- One end wall of a robot's control box, which hangs from brackets at its two ends. Box and contents weigh about 13 kg.
- Datum: the box's lower front edge, outside. Depth runs back from it, height up.
- Front and floor: one bent 1.5 mm sheet, to be welded to this wall.
- Lid: closes top and back; inner faces at height 213.5 and depth 218.5. Its M4 screws enter from behind, 14 mm in from the box's end, at heights 30 and 185.
- Hanging bracket, outside: M5 screws at depth 18, height 193 and depth 68, height 197.
- Press connector, 32 poles: opening 42 × 74 mm, M4 screws on 42 × 92 mm, middle at depth 42, height 98.
- Mains cable: M20 gland at depth 122, height 65.
- Oil mist and plastic dust around it. 300 a year.

Half the box hangs on this wall by two M5 screws, and a heavy plug is pulled out of it, so I make it from 2 mm DC01. Laser cutting gives the connector's opening, the gland hole and all screw holes in one pass.

A single bend makes a 22 mm flange along the back. It gives the lid's screws something to hold, with M4 weld nuts behind its two holes.

The wall stands on the floor sheet and behind the front sheet, so it starts 1.5 mm in from both, and its lower front corner is cut off to clear their bend. The flange stops 4 mm short of the top, to clear the lid's bend. After welding, the box is coated as one.

The part in build123d (millimetres):

```python
"""Box plug end."""

from build123d import *

X, Y, Z = Vector(1, 0, 0), Vector(0, 1, 0), Vector(0, 0, 1)
CLEAR = {3: 3.4, 4: 4.5, 5: 5.5, 6: 6.6, 8: 9, 10: 11, 16: 17.5}
SKIN = 1.5
SHEET = 2
COLUMN = (264, 166)
BOX_AT, BOX = Vector(145, 115, 130), (460, 220, 215)
BOX_FLANGE = 22
BOX_SCREW_X = 14
BOX_SCREW_Z = (30, 185)
HANGER_Z = 287
HANGER_SCREWS = [(50, 36), (100, 40)]
MAINS_AT = (122, 65)
PRESS_PLUG_AT = (42, 98)
PRESS_PLUG_CUT = (42, 74)
PRESS_PLUG_HOLES = (42, 92)


def span(size, middle=0):
    return middle - size / 2, middle + size / 2


def grid(a, b, centre=(0, 0)):
    return [(p, q) for p in span(a, centre[0]) for q in span(b, centre[1])]


def at(point, way=Z, x=None):
    """A place at point whose z axis is way."""
    return Location(Plane(origin=Vector(point), z_dir=way, x_dir=x or (Y if abs(way.X) > 0.5 else X)))


def block(x, y, z, mode=Mode.ADD):
    with Locations((min(x), min(y), min(z))):
        Box(abs(x[1] - x[0]), abs(y[1] - y[0]), abs(z[1] - z[0]), align=Align.MIN, mode=mode)


def boss(points, way, d, length, mode=Mode.ADD):
    with Locations(*[at(p, way) for p in points]):
        Cylinder(d / 2, length, align=(Align.CENTER, Align.CENTER, Align.MIN), mode=mode)


def drill(points, way, d, depth):
    boss(points, way, d, depth, Mode.SUBTRACT)


def outline(*corners):
    """A polygon; a third number rounds that corner."""
    points = [c[:2] for c in corners]
    clockwise = sum(a[0] * b[1] - a[1] * b[0] for a, b in zip(points, points[1:] + points[:1])) < 0
    with BuildSketch() as shape:
        Polygon(*(points[::-1] if clockwise else points), align=None)
        for x, y, radius in [c for c in corners if len(c) > 2]:
            fillet(shape.vertices().sort_by_distance((x, y, 0))[0], radius)
    return shape.sketch


def folded(t, *points, radius=None):
    """The section of a bent sheet: points trace one face, and the metal lies to the left of them."""
    r = radius or t
    face = [Vector(p) for p in points]
    lefts = [Z.cross(b - a).normalized() for a, b in zip(face, face[1:])]
    near, far = [points[0]], [tuple(face[0] + lefts[0] * t)[:2]]
    for corner, before, after in zip(face[1:], lefts, lefts[1:]):
        across, turns_left = corner + (before + after) * (t / (1 + before.dot(after))), before.cross(after).Z > 0
        near.append((corner.X, corner.Y, r + t if turns_left else r))
        far.append((across.X, across.Y, r if turns_left else r + t))
    return outline(*near, points[-1], tuple(face[-1] + lefts[-1] * t)[:2], *far[::-1])


def prism(sketch, axis, between, mode=Mode.ADD):
    """Extrudes a sketch of (y, z) along X, of (x, z) along Y, or of (x, y) along Z."""
    low, high = sorted(between)
    plane = Plane.YZ.offset(low) if axis is X else Plane.XZ.offset(-low) if axis is Y else Plane.XY.offset(low)
    extrude(plane * sketch, amount=high - low, dir=axis, mode=mode)


def rounded(x, y, radius):
    return outline((x[0], y[0], radius), (x[1], y[0], radius), (x[1], y[1], radius), (x[0], y[1], radius))


def box_end():
    back, top = BOX[1] - SKIN, BOX[2] - SKIN
    with BuildPart() as end:
        prism(folded(SHEET, (BOX_FLANGE, back), (0, back), (0, SKIN)), Z, (SKIN, top))
        block((0, BOX_FLANGE), (back - 3 * SHEET, back), (top - 2 * SHEET, top), Mode.SUBTRACT)  # clears the lid's bend
        prism(outline((SKIN, SKIN), (2 * SKIN, SKIN), (SKIN, 2 * SKIN)), X, (0, SHEET), Mode.SUBTRACT)
        drill([(BOX_SCREW_X, back, z) for z in BOX_SCREW_Z], -Y, CLEAR[4], SHEET)
        drill([(0, COLUMN[1] / 2 + y - BOX_AT.Y, HANGER_Z + z - BOX_AT.Z) for y, z in HANGER_SCREWS], X, CLEAR[5], SHEET)
    return end.part


with BuildPart() as end:
    mirror(box_end(), about=Plane.YZ)
    drill([(0, *MAINS_AT)], -X, 20.4, SHEET)
    prism(rounded(*[span(size, middle) for size, middle in zip(PRESS_PLUG_CUT, PRESS_PLUG_AT)], 1), X, (-SHEET, 0), Mode.SUBTRACT)
    drill([(0, y, z) for y, z in grid(*PRESS_PLUG_HOLES, PRESS_PLUG_AT)], -X, CLEAR[4], SHEET)

result = end.part
```
